The idle side of a small robot's hinge turns on a removable pin, fitted from outside after the fork is in place. Measure from the outer face of the fork's ear, inwards along the axis.

- The ear is 4 mm thick with an 8.4 mm bore, and swings ±90° on the pin.
- After a 0.5 mm gap comes the servo's cover, with a socket 8.2 mm in diameter whose floor lies at 6 mm.
- An M2.5 x 6 cap screw holds the pin. Its head is 4.5 mm wide and 2.5 mm high, and its thread in the cover begins at the socket's floor and is 3 mm deep.
- Nothing may stand out beyond the ear, and tightening the screw must not pinch it.
- The load is the robot's weight, 2.4 N, plus knocks; motion is slow and dry.
- Make 20 a year.

A head on the pin would stand out beyond the ear, so this one is a plain cylinder, 8 mm in diameter and 6 mm long. The screw pulls it against the socket's floor, and the ear turns on it with 0.4 mm of play. In the socket it has 0.2 mm, enough to push in by hand.

The screw's head is sunk in a recess 4.8 mm wide and 2.5 mm deep, flush with the end. That leaves 3.5 mm of pin under the head and 2.5 mm of screw in the thread, one diameter.

The load is tiny: 2.4 N over 8 x 4 mm is under 0.1 MPa. PLA will do, printed solid. It stands on its inner end, so the bearing surface comes out round and the recess opens upwards without support. Both ends have a 0.3 mm chamfer to lead the pin in.

CAD program (build123d, mm):

```python
"""Pivot pin. Goes through the idle ear into the cover's socket once the fork is on; its screw clamps it to the socket's floor. Its outer end lies on z = 0."""

from build123d import *

SIDE = 52
M2_5_HOLE = 2.7
EAR_T = 4  # solid; an ear bears 40 N sideways at 0.6 of the strength between layers
EAR_GAP = 40
DRIVEN_EAR_Y = SIDE / 2 - EAR_T  # inner faces
IDLE_EAR_Y = DRIVEN_EAR_Y - EAR_GAP
SERVO_FOOT_Y = -13
COVER_T = 4.5
COVER_FACE_Y = SERVO_FOOT_Y - COVER_T
PIN_D = 8
PIN_SOCKET_DEPTH = 1.5
PIN_CHAMFER = 0.3
PIN_FACE_Y, PIN_SEAT_Y = IDLE_EAR_Y - EAR_T, COVER_FACE_Y + PIN_SOCKET_DEPTH
PIN_L = PIN_SEAT_Y - PIN_FACE_Y
PIN_RECESS_D, PIN_RECESS_DEPTH = 4.8, 2.5  # a black screw is sunk in the pin, which goes in last so that no ear is sprung open

with BuildPart() as pin:
    with BuildSketch():
        Circle(PIN_D / 2)
    extrude(amount=PIN_L)
    chamfer(pin.edges().filter_by(GeomType.CIRCLE), PIN_CHAMFER)
    with Locations(Plane.XY.reverse()):
        CounterBoreHole(M2_5_HOLE / 2, PIN_RECESS_D / 2, PIN_RECESS_DEPTH)

result = pin.part
```
